A gearbox floats up and down on springs, and its torque arm must slide with it while being held against turning. Design the fixed guide for the arm, 300 a year.

Datum is the underside of a frame tube, through which an M6 bolt points down. A spacer tube, 10 mm outside with a 7 mm bore, is welded into the frame tube round the bolt, so that its 1.5 mm walls are not crushed when the bolt is drawn tight. The arm's foot is 3 mm thick, and its top lies 6 mm below the datum. It carries a plastic clip bearing for a 12 mm pin; the bearing stands 1 mm above the foot and 1.5 mm below it. The foot moves 3 mm up and 2 mm down from there, and pushes sideways with up to 250 N. Water drips on it all day.

A plain tube clamped under the frame by the M6 bolt does the job. The bolt's thread would chew the bearing, so the sleeve covers it.

The outside diameter is the bearing's 12 mm, and the 7 mm bore clears the bolt. A length of 15 mm puts the lower end 6 mm below the foot. When the arm drops 2 mm, 2.5 mm still remains between bearing and nut. When it rises 3 mm, 2 mm remains under the frame tube.

The push acts at most 9.5 mm below the tube: 250 x 9.5 = 2.4 N m, or about 16 MPa in this section. The bolt's preload holds the sleeve upright. It is sawn from stainless tube and passivated, because rust would jam the slide.

CAD program (CadQuery, mm):

```python
"""Arm sleeve. z = 0 is the end against the frame tube; as fitted, z points down."""

import cadquery as cq

PLATE_T = 3
ARM_GAP = 6
ARM_SLEEVE = (12, 7, 2 * ARM_GAP + PLATE_T)


def ring(d, bore, length):
    return cq.Workplane("XY").circle(d / 2).circle(bore / 2).extrude(length)


result = ring(*ARM_SLEEVE)
```
